On each flank of the carrier hangs a box, 790 mm long, with a tank and a small locker. One flank carries diesel, the other hydraulic oil. I need the wall that closes the box towards the hull and holds it there. Ten a year.

Measure u along the box from its middle, and heights from the ground. Tank and locker reach from 310 to 750. Above them sits a removable cover, whose roof runs from u = ±395 at 750 to u = ±325 at 845. The hull's flank is upright above height 550 and leans away below it. A folded deck edge begins at 855. The hull has three M10 threads at height 800, at u = -300, 0 and 300, and an opening of 130 x 70 mm for the tank's hoses at u = 200, height 797.

A full box weighs about 75 kg; allow 2.5 times that for bumps. The tank must not leak.

One sheet serves as tank wall, locker wall and mounting plate, so the tank needs no separate bracket. It is laser cut from 4 mm S235, which welds tight and is stiff enough to hang from.

Everything between 310 and 750 stays unbroken, because the tank is welded against it. The holes lie above the tank, where the cover hides them: three of 11 mm for the M10 screws, and the 130 x 70 slot for the hoses. With the cover off, a spanner reaches all three screws.

Bumps raise the weight to 1.8 kN, about 100 mm out from the hull. The sheet leans on the flank down to 550, so the screws are pulled outward with 1.8 x 100 / 250 = 0.7 kN between them. They also carry the whole 1.8 kN downward, 0.6 kN each, which the grip of a tightened M10 screw holds easily.

The upper corners are cut to the cover's roof line, and the top ends at 845, 10 mm below the deck's edge. Turned half round, the same piece fits the other flank. Its edges are brushed and the finished box is powder coated.

The part in build123d (millimetres):

```python
"""Box back."""

from math import radians, sin, tan
from build123d import *

CUT = Mode.SUBTRACT
CLEAR = {3: 3.2, 4: 4.5, 5: 5.5, 6: 6.6, 8: 9, 10: 11, 12: 13.5, 16: 17.5}
SHEET_T = 4
EDGE_BREAK = 0.3  # brushed onto the cut edges that a hand meets, on pieces too large to tumble


def grid(us, vs):
    return [(u, v) for u in us for v in vs]


HULL_WAY = (200, 797)
WAY_D = 70
HULL_WAY_L = 130
BOX_HALF = 395
BOX_Z = (310, 750)
COVER_Z = 845
COVER_HALF = 325
BOX_BOLTS = grid((-300, 0, 300), (800,))


def outline(*points):
    """A face through the corners (u, v); a third number rounds that corner."""
    corners = []
    for k, point in enumerate(points):
        here = Vector(*point[:2])
        back, on = ((Vector(*points[n % len(points)][:2]) - here).normalized() for n in (k - 1, k + 1))
        if len(point) == 2:
            corners.append([here])
            continue
        half, r = radians(back.get_angle(on)) / 2, point[2]
        corners.append([here + back * (r / tan(half)), here + (back + on).normalized() * (r / sin(half) - r), here + on * (r / tan(half))])
    edges = []
    for corner, following in zip(corners, corners[1:] + corners[:1]):
        if len(corner) == 3:
            edges.append(Edge.make_three_point_arc(*corner))
        if (corner[-1] - following[0]).length > 1e-4:
            edges.append(Edge.make_line(corner[-1], following[0]))
    face = Face(Wire(edges))
    return face if face.normal_at().Z > 0 else -face


def mirrored(*half):
    """The corners of one half of an outline, followed by their images across u = 0."""
    return [*half, *((-p[0], *p[1:]) for p in reversed(half) if p[0])]


def pierce(d, points):
    """Round holes in the sketch at hand."""
    with Locations(*points):
        Circle(d / 2, mode=CUT)


def break_edges(part, t, size):
    """Breaks the cut edges of the sheet piece at hand, on both faces; holes for small screws and clinch nuts stay square. Size 0 leaves it as cut."""
    if not size:
        return
    normals = {}
    for face in part.faces():
        for edge in face.edges():
            normals.setdefault(edge, []).append(face.normal_at(edge @ 0.5))
    square = [edge for edge, pair in normals.items() if pair[0].dot(pair[-1]) < 0.5 and abs(edge.length - t) > 1e-3]
    chamfer([edge for edge in square if not edge.is_closed or 2 * edge.radius > CLEAR[10]], size)


edge_break = EDGE_BREAK

with BuildPart() as part:
    with BuildSketch(Plane.XZ):
        add(outline(*mirrored((BOX_HALF, BOX_Z[0]), (BOX_HALF, BOX_Z[1]), (COVER_HALF, COVER_Z))))
        pierce(CLEAR[10], BOX_BOLTS)
        with Locations(HULL_WAY):
            SlotOverall(HULL_WAY_L, WAY_D, mode=CUT)
    extrude(amount=-SHEET_T)
    break_edges(part, SHEET_T, edge_break)

result = part.part
```
